- One of two upright side plates that hold a chain feed drive behind a mast. This one carries the reducer.
- Datum: the feed shaft's axis; x away from the mast, z up.
- Supports: a cross tube with its top at z = -185 and a cap with its underside at z = 176, both from x = -163 to -103.
- Reducer: flat face from x = -103 to 135, z = ±103. Four M10 screws at x = ±56, z = ±82 reach 10 mm past it. Slip torque 530 N m.
- Shaft: a 42 mm collar passes through, and the reducer's 50 mm hollow shaft stands 5 mm into the plate. At slip the chain pulls the shaft toward the mast with 10 kN, about 5 kN of it on this plate through the reducer.
- Idler bolts: M20 at x = -179, z = ±106, up to 7 kN on this plate.
- Parking pawl: a 15.8 mm stud at (86, 18), 2.5 kN, and a 12 mm rest pin at (30.2, 66.6).
- Outdoors. Yearly need: 60.

Everything here lies in one plane, so one laser-cut plate holds all the centres true to each other, and the chain depends on that. It is welded between the cross tube and the cap.

The outline follows its neighbours: a tall strip from tube to cap, and a lobe behind it that matches the reducer's face. The strip runs forward to x = -212, which leaves 22 mm of steel ahead of the idler holes. Corners have a 15 mm radius.

Thickness is 12 mm. The reducer's screws thread into it for their full 10 mm, and 530 N m over four screws at 99 mm radius is 1.3 kN each. The chain's pull on the shaft adds 5 / 4 = 1.25 kN, so a screw carries at most 2.6 kN, only 45 MPa on its 58 mm². An idler bolt bears with 7,000 / (20 x 12) = 29 MPa. The shaft hole is 56 mm, 3 mm clear of the reducer's hollow shaft and 7 mm clear of the collar, so the shaft can be pushed in from the side. Stud and rest get holes 0.3 to 0.4 mm over size and are welded in.

CAD program (CadQuery, mm):

```python
"""Reducer plate, drawn flat about the feed shaft's axis: y here is the brief's z, and the reducer sits on the face at z = 0."""

import math
import cadquery as cq

SIDES = (-1, 1)
CLEAR = {5: 5.5, 6: 6.6, 8: 9, 10: 11, 12: 13, 16: 17, 20: 21}
MAST_X = -700
POST = (60, 60, 4)
POST_X = -548
POST_TOP = 1401
POST_TIE_Z = 1010
POST_BACK = POST_X + POST[0] / 2
CHAIN_PITCH = 25.4
CHAIN_LINKS = 296
SPROCKET_TEETH = 13
SPROCKET_R = CHAIN_PITCH / 2 / math.sin(math.pi / SPROCKET_TEETH)
FEED_X, FEED_Z, FOOT_IDLER_Z = -415, 1225, 330
BEND_IDLER_X = MAST_X + 2 * SPROCKET_R
HEAD_IDLER_Z = FOOT_IDLER_Z + (CHAIN_LINKS / 2 - SPROCKET_TEETH) * CHAIN_PITCH + 2 * SPROCKET_R - (FEED_X - BEND_IDLER_X)
IDLERS = [(MAST_X, FOOT_IDLER_Z), (MAST_X, HEAD_IDLER_Z), (BEND_IDLER_X, FEED_Z - 2 * SPROCKET_R), (BEND_IDLER_X, FEED_Z + 2 * SPROCKET_R)]
CHEEK_T = 12
GEAR_PLATE_BACK, GEAR_PLATE_HALF, GEAR_PLATE_FRONT, SHAFT_HOLE = 135, 103, -212, 56
REDUCER_BOLTS = [(u * 56, v * 82) for u in SIDES for v in SIDES]
PAWL_AT = (86, 18)
PAWL_WIDTH = 36
PAWL_TAIL = 70
PAWL_TAIL_ANGLE = 160
PAWL_OFF = -40
PAWL_STUD_HOLE = 16.2
PAWL_REST, PAWL_REST_HOLE = (12, 28), 12.3
PAWL_REST_TURN = math.radians(PAWL_OFF + PAWL_TAIL_ANGLE)
PAWL_REST_SIDE = (PAWL_WIDTH + PAWL_REST[0]) / 2
PAWL_REST_AT = (
    PAWL_AT[0] + PAWL_TAIL * math.cos(PAWL_REST_TURN) - PAWL_REST_SIDE * math.sin(PAWL_REST_TURN),
    PAWL_AT[1] + PAWL_TAIL * math.sin(PAWL_REST_TURN) + PAWL_REST_SIDE * math.cos(PAWL_REST_TURN),
)


def gear_plate(hole, points):
    low, high, neck = POST_TIE_Z + POST[1] / 2 - FEED_Z, POST_TOP - FEED_Z, POST_BACK - FEED_X
    return (
        cq.Workplane("XY")
        .polyline([(GEAR_PLATE_FRONT, low), (neck, low), (neck, -GEAR_PLATE_HALF), (GEAR_PLATE_BACK, -GEAR_PLATE_HALF), (GEAR_PLATE_BACK, GEAR_PLATE_HALF),
                   (neck, GEAR_PLATE_HALF), (neck, high), (GEAR_PLATE_FRONT, high)])
        .close()
        .extrude(CHEEK_T)
        .edges("|Z")
        .fillet(15)
        .faces(">Z")
        .workplane(origin=(0, 0, 0))
        .pushPoints([(0, 0)])
        .hole(SHAFT_HOLE)
        .pushPoints([(x - FEED_X, z - FEED_Z) for x, z in IDLERS[2:]])
        .hole(CLEAR[20])
        .pushPoints(points)
        .hole(hole)
    )


plate = (
    gear_plate(10, REDUCER_BOLTS)
    .pushPoints([PAWL_AT])
    .hole(PAWL_STUD_HOLE)
    .pushPoints([PAWL_REST_AT])
    .hole(PAWL_REST_HOLE)
)

result = plate
```
